Where a coaxial lead 4.6 mm thick joins a glass electrode, two soldered wires need covering, and the user needs something to hold. The glass ends in a spigot 11 mm across that stands 9.5 mm above a sloping shoulder; two bare copper leads rise 2 mm above it, and the lead leaves straight up. The joints will be potted in epoxy inside this part. Users pull the electrode from its ground joint by it, with up to 10 N, and dry it at 60 °C. Methanol may drip on it. The nearest neighbour is 11.9 mm from the electrode's axis. We need 1,500 a year.

Bare wires inside call for an insulator, and one that epoxy bonds to. Rigid PVC does both and still holds its shape at 60 °C, though without much in hand. I turn it from rod in two set-ups.

An 11.3 mm bore, 20 mm deep, goes over the glass with 0.15 mm all round for the glue. The spigot fills 9.5 mm of it, and the 10.5 mm above takes the solder joints and about 1 ml of epoxy. A pull of 10 N on a bond of π x 11 x 9.5 = 328 mm² is only 0.03 MPa.

The lead passes through a 4.6 mm hole in a 3 mm roof, lengthened by a nipple 1.2 mm high, so the hole closes round it while the epoxy sets. The body is 14.5 mm across, which leaves a 1.6 mm wall. The top 4 mm widen to 16.3 mm as an edge for the fingers, well within the 11.9 mm radius.

The model, in build123d:

```python
"""Indicator cap."""

from build123d import *

CABLE_D = 4.6
STEM_D = 10
NIPPLE_H = 1.2
GLUE_GAP = 0.15
INDICATOR_CAP = (14.5, 23, STEM_D + 1, CABLE_D, 0.9)
LOW = (Align.CENTER, Align.CENTER, Align.MIN)


def rounded(points):
    """A face through (u, v) or (u, v, corner radius) points."""
    with BuildSketch() as face:
        Polygon(*[p[:2] for p in points], align=None)
        for u, v, radius in (p for p in points if len(p) == 3):
            fillet(face.vertices().sort_by_distance((u, v, 0))[0], radius)
    return face.sketch


def turned(profile):
    """The solid between a profile of (r, z) points and the z axis."""
    ends = [[(0, p[1])] if p[0] else [] for p in (profile[0], profile[-1])]
    with BuildPart() as solid:
        with BuildSketch(Plane.XZ):
            add(rounded(ends[0] + profile + ends[1]))
        revolve(axis=Axis.Z)
    return solid.part


def cap_profile(d, height, flange):
    step = [(d / 2, height - 4), (d / 2 + flange, height - 4)] if flange else []
    return [(d / 2, 0), *step, (d / 2 + flange, height), (4, height), (4, height + NIPPLE_H)]


def electrode_cap(d, height, glass, hole, flange):
    with BuildPart() as cap:
        add(turned(cap_profile(d, height, flange)))
        Cylinder(glass / 2 + GLUE_GAP, height - 3, align=LOW, mode=Mode.SUBTRACT)
        Cylinder(hole / 2, height + 2, align=LOW, mode=Mode.SUBTRACT)
    return cap.part


result = electrode_cap(*INDICATOR_CAP)
```
